I need the short shaft that takes the wrist's belt drive into its reducer. It turns at up to 3,660 rpm, passes 1.4 N m at peak, and the belt pulls sideways with about 100 N. The reducer's input must not feel that pull, so a ball bearing sits between them.

Distances run outward from the reducer's input face. That face has an 8 mm bore, 6 mm deep, and four M3 threads on an 18 mm circle at 45°. The bearing is 25 × 37 × 7 and stands from 0.4 to 7.4 mm; its inner ring is pressed on. The pulley has an 8 mm bore with a 1 mm flat from 19.7 mm outward, fills 10 to 25.7 mm, and is locked by an M3 set screw at 22.7 mm; the belt's middle is at 14.85 mm. The space is dry and closed; the inside of its cover is at 28 mm. One per robot, 1,500 a year.

Four fits must run true to each other: the pilot in the reducer, the two bearing seats and the pulley seat. So all are turned in one chucking from C45, the bearing seats are then ground, and the piece is blackened.

A 7.98 mm pilot, 5 mm long, centres it in the reducer. A 26 mm collar, 0.4 mm thick, stops the bearing's inner ring, whose seat is 25.01 mm for a light press fit. Four M3 screws pass through this large part inside the bearing, so drive and bearing share one length. Their heads bear at 6.8 mm and end at 9.8 mm, just short of the pulley.

An 11 mm shoulder at 10 mm locates the pulley. Beyond it the shaft is 7.98 mm to 26.5 mm, with a flat from 18 mm for the set screw. Counted as a plain 7 mm rod at the flat, it sees 16 × 1,400/(π × 7³) = 21 MPa in torsion, which C45 carries easily.

One bearing alone wouldn't keep the belt's pull off the reducer. The belt's middle is 14.85 − 3.9 = 10.95 mm outside the bearing's, so 100 N would tilt the shaft with 100 × 10.95 = 1,100 N mm. A single ball bearing hardly resists that, and the screws would pass it on to the reducer's input. So the shaft runs on beyond the pulley at 6 mm, from 26.5 to 32 mm, thin enough for the pulley's flat bore to pass. There it has a second bearing, 6 × 15 × 5, whose middle is 29 − 3.9 = 25.1 mm from the first one's, and which holds the tilt with 1,100/25.1 = 44 N. At so light a load its inner ring can be a push fit, so no pressing force reaches the reducer. A groove 5.6 mm across, at the shoulder, ends the flat and gives the grinding wheel room.

The cover carries this bearing. Its designer is asked for a 15 mm bore from 27 to 31.8 mm, whose floor stops the outer ring, and for a 13 mm recess from there to 34 mm. That makes the cover 34 − 28 = 6 mm deeper over the shaft, and clears the shaft's end by 2 mm. Two 4 mm dowels hold the bore true to the first bearing's. The forearm's designer is asked for their holes, in bosses at the cover's joint, bored in one setting with that bearing's seat. The cover's designer is asked for the matching holes, bored in one setting with the 15 mm bore. With the cover off, the belt may be tightened but not run.

The model, in CadQuery:

```python
"""J5 shaft. z runs outward and is 13 at the reducer's input face, so each level here is 13 more than the distance in the text."""

import cadquery as cq

TIGHT = 0.01

INPUT_BEARING_Z = 13.4
OUTER_BEARING, OUTER_BEARING_Z = (6, 15, 5), 39.5  # beyond the pulley, in the cover; keeps the belt from tilting the shaft
J5_WAVE = dict(od=90, flange=7, body=70, rear=12, out_d=58, out_z=13, in_d=26)
J5_INPUT = dict(pcd=18, n=4, start=45, clearance=3.4, grip=6.8)
J5_INPUT_HEAD = J5_WAVE["out_z"] + J5_INPUT["grip"]
# (diameter, level)
J5_SHAFT = [(0, 8), (7, 8), (7.98, 8.5), (7.98, 13), (26, 13), (26, INPUT_BEARING_Z), (25 + TIGHT, INPUT_BEARING_Z), (25 + TIGHT, J5_INPUT_HEAD - 0.3), (24.4, J5_INPUT_HEAD),
            (11, J5_INPUT_HEAD), (11, 23), (7.98, 23), (7.98, OUTER_BEARING_Z - 0.3), (7.4, OUTER_BEARING_Z),
            (5.6, OUTER_BEARING_Z), (5.6, OUTER_BEARING_Z + 0.5), (OUTER_BEARING[0], OUTER_BEARING_Z + 0.5),  # a groove for the grinding wheel
            (OUTER_BEARING[0], OUTER_BEARING_Z + OUTER_BEARING[2]), (5, OUTER_BEARING_Z + OUTER_BEARING[2] + 0.5), (0, OUTER_BEARING_Z + OUTER_BEARING[2] + 0.5)]
FLAT_DEPTH = 1  # drives the D-shaped bore of each hub

shaft = (
    cq.Workplane("XZ")
    .polyline([(d / 2, z) for d, z in J5_SHAFT])
    .close()
    .revolve(360, (0, 0, 0), (0, 1, 0))
)

screw_holes = (
    cq.Workplane("XY", origin=(0, 0, J5_WAVE["out_z"]))
    .polarArray(J5_INPUT["pcd"] / 2, J5_INPUT["start"], 360, J5_INPUT["n"])
    .circle(J5_INPUT["clearance"] / 2)
    .extrude(J5_INPUT["grip"] + 0.5)
)

# the flat ends in the groove
flat = (
    cq.Workplane("XY")
    .box(1.5, 18, OUTER_BEARING_Z + 0.25 - 31, centered=(False, True, False))
    .translate((4 - FLAT_DEPTH, 0, 31))
)

result = shaft.cut(screw_holes).cut(flat)
```
